Design the plate that sets the rod guide of a hand threading tool. Turned by the fingers, it moves three screws in and out together, each against about 10 N.

Datum: the tool's axis and the flat ring top on which the plate lies. The screws have 4 mm shanks at 90, 210 and 330 degrees. They move only radially, evenly with the turn, from 10.8 mm (shut) to 17.8 mm (open) as the plate turns anticlockwise seen from above. Their 6.5 mm collars clamp the plate; slackened, they let it lift 0.35 mm. The shank is plain for 2.6 mm under the collar. Each screw is threaded into a flat jaw, 8 mm wide; opened, the jaws stick out past the ring to 24.8 mm from the axis, their tops 3.1 mm below the ring top.

The plate must centre itself, also when lifted, on the ring's 35.6 mm outside. That edge has a 0.6 mm chamfer, a step 3.2 mm down, and 5 mm gaps at the three screw angles. Rod up to 12 mm passes through the middle. Oil and chips are normal. Yearly need: 20,000.

One pressing can be cam, bearing and finger grip. I use 1.21 mm DC01 strip, nickel plated: thin enough that the screws' plain shanks stay in the slots when the plate lifts.

Three 4.1 mm spiral slots rise 7 mm over 88 degrees. Their ends stop the plate both ways. The slope of 14 to 23 degrees moves the screws easily; the collars do the locking.

Six scallops are pressed 2.7 mm down at the rim, clear of the step by 0.5 mm and of the opened jaws by 0.4 mm. Their upright walls stand 0.11 mm off the ring. Less the two bend radii, 1.81 and 0.6 mm, that depth leaves 0.3 mm of straight wall; when the plate lifts, the start of the bend below it still meets the chamfer's edge. The slots' outer ends fall between scallops.

The scallops are pressed before the slots are pierced, so that forming can't distort them. A 14.5 mm hole passes the rod and leaves 1.5 mm of web inside the slots.

CAD program (CadQuery, mm):

```python
"""Cam plate."""

from math import cos, radians, sin, sqrt
import cadquery as cq

RING_H = 20
REGISTER_D = 35.6
JAW_ANGLES = (90, 210, 330)
PLATE_D, PLATE_T, PLATE_HOLE_D = 44, 1.21, 14.5
SLOT_W, CAM_R, STROKE, SWEEP = 4.1, 10.8, 7, 88
SCALLOPS, SCALLOP_START, SCALLOP_R, SCALLOP_DEPTH, SCALLOP_BEND = 6, 34, 6.5, 2.7, 0.6
SCALLOP_RIM = 21  # the rim draws in to this radius at each scallop
SCALLOP_PLAY = 0.11  # gap between the scallops' upright walls and the ring's outside


def polar(r, angle):
    return r * cos(radians(angle)), r * sin(radians(angle))


def cam_slots():
    """Three spirals that rise evenly by STROKE over SWEEP, clockwise from the shut guide."""
    slots = cq.Workplane("XY")
    for angle in JAW_ANGLES:
        path = [polar(CAM_R + STROKE * k / 8, angle - SWEEP * k / 8) for k in range(9)]
        slots = slots.spline(path).offset2D(SLOT_W / 2).extrude(2 * SCALLOP_DEPTH, both=True)
    return slots


def make_scalloped(diameter):
    """A disc of strip with the scallops pressed down."""
    inner, outer = SCALLOP_BEND, SCALLOP_BEND + PLATE_T
    foot = SCALLOP_R - inner - outer
    bottom, top = -SCALLOP_DEPTH, PLATE_T - SCALLOP_DEPTH
    s = sqrt(0.5)
    spots = cq.Workplane("XY").polarArray(
        REGISTER_D / 2 + SCALLOP_PLAY + SCALLOP_R - inner, SCALLOP_START, 360, SCALLOPS
    )
    # a round floor and an upright wall between two bends
    dimple = (
        cq.Workplane("XZ")
        .moveTo(0, bottom)
        .lineTo(foot, bottom)
        .threePointArc((foot + outer * s, bottom + outer * (1 - s)), (foot + outer, bottom + outer))
        .lineTo(foot + outer, -inner)
        .threePointArc((SCALLOP_R - inner * s, -inner * (1 - s)), (SCALLOP_R, 0))
        .lineTo(SCALLOP_R, PLATE_T)
        .threePointArc(
            (SCALLOP_R - outer * s, PLATE_T - outer * (1 - s)), (foot + inner, PLATE_T - outer)
        )
        .lineTo(foot + inner, top + inner)
        .threePointArc((foot + inner * s, top + inner * (1 - s)), (foot, top))
        .lineTo(0, top)
        .close()
        .revolve(360, (0, 0), (0, 1))
    )
    return (
        cq.Workplane("XY")
        .circle(diameter / 2)
        .extrude(PLATE_T)
        .cut(spots.circle(SCALLOP_R).extrude(PLATE_T))
        .union(spots.eachpoint(lambda loc: dimple.val().moved(loc), True))
        .intersect(cq.Workplane("XY").circle(diameter / 2).extrude(RING_H / 2, both=True))
    )


# centre hole, cam slots and the rim at the scallops
hole = cq.Workplane("XY").circle(PLATE_HOLE_D / 2).extrude(2 * SCALLOP_DEPTH, both=True)
rim = (
    cq.Workplane("XY")
    .polarArray(SCALLOP_RIM + SCALLOP_R / 2, SCALLOP_START, 360, SCALLOPS)
    .rect(SCALLOP_R, 2 * SCALLOP_R)
    .extrude(2 * SCALLOP_DEPTH, both=True)
)
plate = make_scalloped(PLATE_D).cut(hole).cut(cam_slots()).cut(rim)

result = plate
```
